On a drone, each battery plugs into an upright connector that stands on a board and comes up through a window in the deck. The gap round it lets dust and rain onto the board.

- Connector body: 10 × 21 mm.
- Window: 12 × 23 mm, with the connector in its middle. Board and deck are mounted separately, so it may sit slightly off.
- Plugging and unplugging rocks the connector every day.
- On the deck there is room for 17 mm from the connector's centre toward the craft's middle, and 24 mm outward, both along its long side.
- Two per craft: 120 a year.

Close the gap without clamping the connector to the deck.

A soft frame lying on the deck closes the gap and still lets the connector move. EPDM stands sun and rain. Pushed over the connector before it is bonded to the deck, the frame centres itself on one that sits a little off.

An opening of the body's own 10 × 21 mm would leave the rubber no grip: a slit would open as soon as the connector rocks or the cut comes out a little wide. So the opening measures 9.5 × 20.5 mm, and the rubber presses on the body by 0.25 mm a side. Outside, the frame measures 19 × 30 mm, so 3.5 mm lie on the deck all round the window, enough for a bonded edge. Its long side reaches 15 mm from the centre and keeps within the 17 mm available. Corners have a 3 mm radius, so they don't lift easily.

The rubber is 2 mm thick and flat, so it is laser-cut from sheet without any tool.

The part in build123d (millimetres):

```python
"""Inlet collar."""

from functools import cache
from build123d import *

CUT = Mode.SUBTRACT
XT90, COLLAR_T = (10, 21, 21), 2  # body of an upright XT90 inlet, which stands through the deck; its rubber collar
RUBBER_GRIP = 0.5  # interference of pushed-on rubber pieces


def block(x, y, z, mode=Mode.ADD):
    with Locations((sum(x) / 2, sum(y) / 2, sum(z) / 2)):
        Box(abs(x[1] - x[0]), abs(y[1] - y[0]), abs(z[1] - z[0]), mode=mode)


def across(width):
    return -width / 2, width / 2


def slab(length, width, radius, z0, z1, x=0, mode=Mode.ADD):
    with BuildSketch(Plane.XY.offset(z0)) as plan:
        with Locations((x, 0)):
            RectangleRounded(length, width, radius)
    extrude(plan.sketch, z1 - z0, mode=mode)


@cache
def make_inlet_collar():
    with BuildPart() as collar:
        slab(XT90[0] + 9, XT90[1] + 9, 3, 0, COLLAR_T)
        block(across(XT90[0] - RUBBER_GRIP), across(XT90[1] - RUBBER_GRIP), (0, COLLAR_T), CUT)
    return collar.part


result = make_inlet_collar()
```
